- Floor of a toy aircraft's removable battery, and its slide: it goes in from the tail and must refuse to go in reversed.
- Datum: deck surface (z = 0), middle line, and the wall that ends the slide (x = 0, aft positive).
- Deck lips: four a side, 13 mm long, centred at x = 11.5, 30, 48.5 and 67. Inner edges at y = ±7.8, walls at ±9.2, undersides at z = 1.1, tops at 2.
- Deck post: y = -3, 1.2 mm wide, x = 73 to 76, 1.8 mm high.
- ABS cover, closed for life: 34 mm wide, x = 0.7 to 79. Its front wall is notched from the floor up, at y = -3 to 3 for the battery's contacts and at y = -13.7 to -5.1 for the charging socket.
- Cell: 55 x 25 x 7.8 mm, centred at x = 42.
- Circuit board: underside at z = 5, two 2 mm holes at x = 11.4, y = ±13.5.
- Latch: U-shaped, arms at y = ±14.2 to 15.7, joined at x = 71.1 to 72.6; barbs pass down at x = 40.8 to 43.8. Finger tabs at x = 43.8 to 52.6 hang beside the floor's edge, inner faces at y = ±17.35; squeezed, they turn 5.5° about x = 56.
- Pull: 50 N aft or away from the deck. 100,000 a year.

Guidance comes first. Two rails carry four flanges each, 12 mm long. The gaps between the lips are only 5.5 mm, so a flange never drops out between them and the pack enters only from the tail. Pointed flange ends find the next lip.

Pulled off the deck with 50 N, each of eight flanges takes 6.3 N. At 0.8 mm thick and with about 0.8 mm of lever, that is 4 MPa.

A rib at y = +3 passes the deck's post. With the pack reversed it lies at -3 and meets the post.

The floor is a 1 mm plate of ABS, the same plastic as the cover, so the two can be welded. Windows over the flanges let the mould's steel form them without slides.

On the inside, ribs centre the cell and back the latch's arms, and two 1.8 mm pegs place the board, which ribs in the cover hold down. Slots let the barbs through, and the edge is cut back beside the tabs to stop them when squeezed.

The part in build123d (millimetres):

```python
"""Battery base, drawn in its place in the aircraft: the wall that ends the slide is at x = -20, the deck's surface at z = 30."""

import functools
import math
from build123d import *

WALL = 1
DRAFT = 1
LEAD_IN = 0.3
BODY_HALF = 17
HUMP_REAR = -20
PACK_FRONT, PACK_TAIL = -19.3, [(52.5, BODY_HALF), (58, 10.8), (59.2, 0)]
Z_PACK = 32.1
Z_PACK_IN = Z_PACK + WALL
CELL, CELL_X, CELL_GAP = (55, 25, 7.8), 22, 0.5  # the gap is at each end; under the cover the cell has 0.8 to swell
LUG_X = [-8.5 + 18.5 * k for k in range(4)]
FLANGE_L = 12
RAIL_Y = 7.1
FLARE = (2.5, 0.9, 0.4)  # length, width and height of the lead-in at each deck lip's mouth; a flange's nose has the same length and width but drops only 0.3
PACK_KEY_Y, PACK_KEY_X = 3, (50, 56)  # a rib under the pack passes a post on the deck; tail first, it meets it
Z_KEEL = 30.1
Z_RAIL = 30.9
RAIL_T = 1.5
BARB_X = (20.8, 23.8)
GUIDE_Y = 12.8
ARM_Y, ARM_T, ARM_ROOT, LATCH_REAR = 14.2, 1.5, 36, 52.6
TAB_STOP = [(23.4, 16.1), (32.6, BODY_HALF)]
PACK_BOARD, PACK_BOARD_X, Z_PACK_BOARD = (11.8, 31, 0.8), -12.3, 35
PACK_PEGS, PEG_D = [(3.7, 13.5), (3.7, -13.5)], 1.8
USB_Y = -9.4
POST_D = 3.2


def both_sides(points):
    """An outline from its half at +y, listed along x."""
    return [*points, *[(x, -y) for x, y in reversed(points) if y]]


def block(xs, ys, zs):
    """A box between two values on each axis."""
    low = [min(v) for v in (xs, ys, zs)]
    return Solid.make_box(*[max(v) - min(v) for v in (xs, ys, zs)], Plane(low))


def post(d, z0, z1, at=(0, 0), draft=DRAFT):
    """A round post or core pin that is d across at z0 and narrows toward z1."""
    place, shrink = Plane((*at, z0), z_dir=(0, 0, z1 - z0)), abs(z1 - z0) * math.tan(math.radians(draft))
    return Solid.make_cone(d / 2, d / 2 - shrink, abs(z1 - z0), place) if draft else Solid.make_cylinder(d / 2, abs(z1 - z0), place)


def pin(d, a, b):
    """A rod with a lead-in at its end b."""
    length = (Vector(b) - Vector(a)).length
    return Plane(a, z_dir=Vector(b) - Vector(a)) * turned([(0, 0), (d / 2, 0), (d / 2, length - LEAD_IN), (d / 2 - LEAD_IN / 2, length), (0, length)])


def plan(points, inset=0, corner=0):
    """A polygon with rounded corners, drawn in by inset."""
    with BuildSketch() as sketch:
        area = sum(a[0] * b[1] - a[1] * b[0] for a, b in zip(points, [*points[1:], points[0]]))
        Polygon(*(points if area > 0 else points[::-1]), align=None)
        if inset:
            offset(amount=-inset, kind=Kind.INTERSECTION, mode=Mode.REPLACE)
        if corner:
            fillet(sketch.vertices(), corner - inset)
    return sketch.sketch


def rounded(points, corners):
    """A polygon with the corners {index: radius} rounded."""
    with BuildSketch() as sketch:
        add(plan(points))
        for index, radius in corners.items():
            fillet(sketch.vertices().sort_by_distance((*points[index], 0))[0], radius)
    return sketch.sketch


def turned(points, start=0, sweep=360, corners=None):
    """A solid of revolution about z from its section (radius, height)."""
    with BuildPart() as part:
        with BuildSketch(Plane.XZ.rotated((0, 0, start))):
            add(rounded(points, corners or {}))
        revolve(axis=Axis.Z, revolution_arc=sweep)
    return part.part


def pair(*shapes):
    """The shapes and their mirror images on the other side of the aircraft."""
    return [s for shape in shapes for s in (shape, shape.mirror(Plane.XZ))]


def side_view(points, half, corners):
    """An outline in x and z with the corners {index: radius} rounded, drawn out to both sides."""
    with BuildPart() as part:
        with BuildSketch(Plane.XZ):
            add(rounded(points, corners))
        extrude(amount=half, both=True)
    return part.part


def pack_plan(inset):
    with BuildSketch() as sketch:
        add(plan(both_sides([(PACK_FRONT, BODY_HALF), *PACK_TAIL]), inset))
        fillet([v for v in sketch.vertices() if v.X > 0 and abs(v.Y) > 1], 6 - inset)
        fillet([v for v in sketch.vertices() if v.X > 0 and abs(v.Y) < 1], 30 - inset)
    return sketch.sketch


def pack_pegs():
    return [(PACK_BOARD_X + x, y) for x, y in PACK_PEGS]


def flange_windows():
    return pair(*[block((x - FLANGE_L / 2, x + FLANGE_L / 2), (RAIL_Y + 0.5, RAIL_Y + 1.9), (Z_RAIL - FLARE[2], Z_PACK_IN + 0.1)) for x in LUG_X])


def flange(x):
    """It runs under the deck's lips; both ends are pointed from the side and from above."""
    nose, tail, root = x - FLANGE_L / 2, x + FLANGE_L / 2, RAIL_Y + 0.5
    with BuildPart() as part:
        with BuildSketch(Plane.XY.offset(Z_KEEL)):
            add(plan([(nose, root), (tail, root), (tail, root + 1), (tail - 1, root + 1.4), (nose + FLARE[0], root + 1.4), (nose, root + 1.4 - FLARE[1])]))
        extrude(amount=Z_RAIL - Z_KEEL)
        add([side_view([(end, Z_RAIL - FLARE[2] + 0.1), (end + run, Z_RAIL), (end, Z_RAIL)], BODY_HALF, {}) for end, run in ((nose, FLARE[0]), (tail, -1))], mode=Mode.SUBTRACT)
    return part.part


@functools.cache
def make_battery_base():
    """Only its edge is seen."""
    top, wall = Z_PACK_IN, BODY_HALF - WALL - 0.2
    cell_front, cell_rear = (CELL_X + way * (CELL[0] / 2 + CELL_GAP) for way in (-1, 1))
    with BuildPart() as base:
        with BuildSketch(Plane.XY.offset(Z_PACK)):
            add(pack_plan(0))
        extrude(amount=WALL)
        add(flange_windows(), mode=Mode.SUBTRACT)
        nose, end = HUMP_REAR + 0.1, PACK_TAIL[0][0] + 2
        rail = Pos(0, RAIL_Y + 0.5 - RAIL_T / 2) * side_view([(nose, Z_PACK), (nose, Z_KEEL + 1), (nose + FLARE[0], Z_KEEL), (end, Z_KEEL), (end, Z_PACK)], RAIL_T / 2, {})
        add([*pair(rail, *map(flange, LUG_X)), block(PACK_KEY_X, (PACK_KEY_Y - 0.6, PACK_KEY_Y + 0.6), (Z_KEEL + 0.1, Z_PACK))])
        chamfer([e for e in base.edges().filter_by(Axis.Z) if e.center().X < HUMP_REAR + 0.2], 0.3)
        ledge = block((PACK_FRONT + 1.2, PACK_BOARD_X), (5.2, 6.2), (top, Z_PACK_BOARD))
        lip = block((PACK_BOARD_X + 2, BARB_X[0] - 3), (wall - 1, wall), (top, top + 1.2))
        root = block((ARM_ROOT, LATCH_REAR - 4), (GUIDE_Y, ARM_Y - 0.1), (top, top + 2.8))
        guide = block((0, BARB_X[0] - 1), (GUIDE_Y, GUIDE_Y + 1), (top, top + 2.8))
        add(pair(ledge, lip, root, guide, block((LATCH_REAR + 0.1, LATCH_REAR + 1.1), (2, RAIL_Y), (top, top + 2.8))))
        add([block((cell_front - 1, cell_front), (-6, 6), (top, Z_PACK_BOARD)), block((cell_rear, LATCH_REAR - ARM_T - 0.1), (-6, 6), (top, top + 2.8))])
        add([post(POST_D, top, Z_PACK_BOARD, at) for at in pack_pegs()] + [pin(PEG_D, (*at, top), (*at, Z_PACK_BOARD + PACK_BOARD[2])) for at in pack_pegs()])
        add([block((PACK_FRONT, PACK_FRONT + 1), (y - half, y + half), (top, Z_PACK_BOARD + 0.4)) for y, half in ((0, 2.9), (USB_Y, 4.2))])
        slot = block((BARB_X[0] - 0.3, BARB_X[1] + 0.4), (ARM_Y - 1.7, BODY_HALF + 1), (Z_PACK - 1, top + 1))
        add(pair(slot), mode=Mode.SUBTRACT)
        with BuildSketch(Plane.XY.offset(Z_PACK)):
            add(pair(plan([*TAB_STOP, (TAB_STOP[0][0], BODY_HALF)])))
        extrude(amount=WALL, dir=(0, 0, 1), mode=Mode.SUBTRACT)
    return base.part


result = make_battery_base()
```
